Coils in a stepper motor must be kept off the stator iron. One piece goes in from each end of the stack and does this for half its length. Heights are from the stack's end.

- Stack 83 mm long, with eight pole stems 10 mm wide. The slots between them reach from 27.5 to 37.5 mm from the axis, measured to the flats, with R1.5 corners and 3.3 mm openings to the bore.
- Each coil: 25 turns of wire 1.044 mm over its enamel, five layers deep, laid by a 2.3 mm needle.
- Both coil ends stand upright 27.3 mm out along the pole and 6.84 mm either side of its middle, with their tips at 10.6 mm. They must stay there while a 1.6 mm circuit board is lowered over them onto this piece, at 8.2 mm. Right side up, the board must go on at one angle only.
- Room: 12 mm high, outside a radius of 25.9 mm and within flats 38 mm from the axis that close in by 2°.
- Up to 80 V; winding at 115 °C.
- 100,000 a year.

Heat and thin walls point to moulded PA6-GF30. The liners are 0.85 mm thick and 41.3 mm long, with 0.5° of draft. Two pieces leave 0.4 mm between them at mid-stack, where the first layer of wire still stands 1.3 mm off the iron.

Above the stack, an inner and an outer fence 8.2 mm high keep the end turns in place and carry the board. Between them, saddles crowned by 0.5 mm support the wire where it crosses each pole. The liners are open toward the bore for the needle.

Each pole's inner flange has two slots 4 mm deep. Their draft pinches the coil ends right up to the board. Three pegs 1.4 mm across rise 3.4 mm and take the board before the wires reach its holes. They stand at 45°, 180° and 315°, so the board, right side up, fits at one angle only.

The part in build123d (millimetres):

```python
"""Insulator. z = 0 lies on the stack's end; the liners point to -z."""

import math
from build123d import *

STACK_LENGTH = 83
POLES = 8
STEM_WIDTH = 10
SLOT_INNER = 27.5  # axis to the backs of the pole shoes
SLOT_OUTER = 37.5  # axis to the yoke
SLOT_RADIUS = 1.5
LEAD_IN = 0.5  # each side of a wire slot flares by this toward the coil
DRAFT = 1  # degrees, on the inner flanges and the pegs
CORE_DRAFT = 2  # degrees, on the outer wall's outside, like the room round it
ROOM_CORNER = 3
LINER = 0.85
LINER_PLAY = 0.1
LINER_DRAFT = 0.5  # degrees
LINER_LENGTH = STACK_LENGTH / 2 - 0.2
LINER_OPENING = 4.4
FENCE_HEIGHT = 8.2  # the walls that keep the end turns
FENCE_OUTER = (36.3, 37.8)  # axis to the outer wall's faces
FENCE_INNER = (26.5, 28.4)  # axis to the inner flanges' faces
SADDLE_WIDTH, SADDLE_HEIGHT = STEM_WIDTH + 1, 0.5  # crown under the end turns
PEG_D, PEG_HEIGHT, PEG_LEAD_IN = 1.4, 3.4, 0.3  # they take the board 1 before the coil ends do
PEG_ANGLES = (45, 180, 315)  # uneven, so that the board, right side up, goes on at one angle only
WIRE_D = 1
ENAMEL = 0.022  # its thickness, added to the wire's radius
WIRE_PITCH = 1.06
WIRE_SLOT_X, WIRE_SLOT_DEPTH = 27.3, 4  # two slots in each inner flange pinch the coil's ends, right up to the board
POLE_ANGLE = 360 / POLES
PEG_R = sum(FENCE_INNER) / 2
UP = (Align.CENTER, Align.CENTER, Align.MIN)


def tan(degrees):
    return math.tan(math.radians(degrees))


def turned(point, degrees):
    """A point of the cross-section, turned about the axis."""
    v = Vector(*point).rotate(Axis.Z, degrees)
    return v.X, v.Y


LINER_INSIDE = LINER_PLAY + LINER + LINER_LENGTH * tan(LINER_DRAFT)  # iron to the liner's face, at mid-stack


def octagon(flats, corner=0.0):
    """An octagon with a side behind each pole; flats is the distance from the axis."""
    with BuildSketch() as outline:
        RegularPolygon(flats, POLES, major_radius=False, rotation=POLE_ANGLE / 2)
        if corner:
            fillet(outline.vertices(), corner)
    return outline.sketch


def slots(inset=0.0):
    """The eight winding slots, inset from the iron."""
    with BuildSketch() as outline:
        RegularPolygon(SLOT_OUTER - inset, POLES, major_radius=False, rotation=POLE_ANGLE / 2)
        RegularPolygon(SLOT_INNER + inset, POLES, major_radius=False, mode=Mode.SUBTRACT)
        with PolarLocations(SLOT_OUTER, POLES):
            Rectangle(SLOT_OUTER, STEM_WIDTH + 2 * inset, mode=Mode.SUBTRACT)
        fillet(outline.vertices(), SLOT_RADIUS - inset)
    return outline.sketch


WIRE_CLEAR = LINER_INSIDE + WIRE_PITCH / 2  # iron to the middle of the first layer
WIRE_SLOTS = [(WIRE_SLOT_X, side * (STEM_WIDTH / 2 + WIRE_CLEAR)) for side in (1, -1)]  # the start's and the finish's, on the pole on the x axis


def wire_slot():
    """A slot for a coil's end, about the wire. It opens toward the coil with a lead-in, and its draft makes it pinch."""
    half = WIRE_D / 2 + ENAMEL
    with BuildPart() as slot:
        with BuildSketch(Plane.XY.offset(FENCE_HEIGHT), mode=Mode.PRIVATE) as mouth:
            Circle(half)
            Polygon((0, -half), (half / 2, -half), (3 * half, -half - LEAD_IN), (3 * half, half + LEAD_IN), (half / 2, half), (0, half), align=None)
        extrude(-mouth.sketch.face(), WIRE_SLOT_DEPTH, taper=LINER_DRAFT)
    return slot.part


def slot_plugs():
    """The liners' outsides, which taper into the slots."""
    with BuildPart() as plugs:
        for slot in slots(LINER_PLAY).faces():
            extrude(-slot, LINER_LENGTH, taper=LINER_DRAFT)
    return plugs.part


above = FENCE_HEIGHT + 1
through = above + LINER_LENGTH + 1
with BuildPart() as fences:
    extrude(octagon(FENCE_OUTER[1], ROOM_CORNER - 1), FENCE_HEIGHT, taper=CORE_DRAFT)
    extrude(-octagon(FENCE_OUTER[0] + FENCE_HEIGHT * tan(LINER_DRAFT)).face().moved(Pos(0, 0, FENCE_HEIGHT)), FENCE_HEIGHT - LINER, taper=LINER_DRAFT, mode=Mode.SUBTRACT)
    extrude(octagon(FENCE_INNER[1]), FENCE_HEIGHT, taper=DRAFT)
with BuildPart() as insulator:
    add(fences.part)
    for k in range(POLES):  # crowned saddles
        with BuildSketch(Plane.YZ.rotated((0, 0, k * POLE_ANGLE)).offset(PEG_R)):
            with BuildLine():
                crown = SagittaArc((-SADDLE_WIDTH / 2, LINER), (SADDLE_WIDTH / 2, LINER), SADDLE_HEIGHT)
                Line(crown @ 1, crown @ 0)
            make_face()
        extrude(amount=SLOT_OUTER - LINER - PEG_R)
    add(slot_plugs())
    Cone(FENCE_INNER[0], FENCE_INNER[0] + FENCE_HEIGHT * tan(DRAFT), FENCE_HEIGHT, align=UP, mode=Mode.SUBTRACT)
    with BuildSketch(Plane.XY.offset(above), mode=Mode.PRIVATE) as rooms:  # slots and their openings, for the winding needle
        add(slots(LINER_PLAY + LINER - above * tan(LINER_DRAFT)))
    with BuildSketch(Plane.XY.offset(above), mode=Mode.PRIVATE) as openings:
        with PolarLocations(SLOT_INNER, POLES, POLE_ANGLE / 2):
            Rectangle(2 * LINER_OPENING, LINER_OPENING)
    for face in rooms.sketch.faces() + openings.sketch.faces():
        extrude(-face, through, taper=LINER_DRAFT, mode=Mode.SUBTRACT)
    with PolarLocations(0, POLES):
        with Locations(*WIRE_SLOTS):
            add(wire_slot(), mode=Mode.SUBTRACT)
    with Locations(*[(*turned((PEG_R, 0), a), FENCE_HEIGHT) for a in PEG_ANGLES]):
        Cone(PEG_D / 2, PEG_D / 2 - PEG_HEIGHT * tan(DRAFT), PEG_HEIGHT, align=UP)
    chamfer(insulator.edges().group_by(Axis.Z)[-1], PEG_LEAD_IN)

result = insulator.part
```
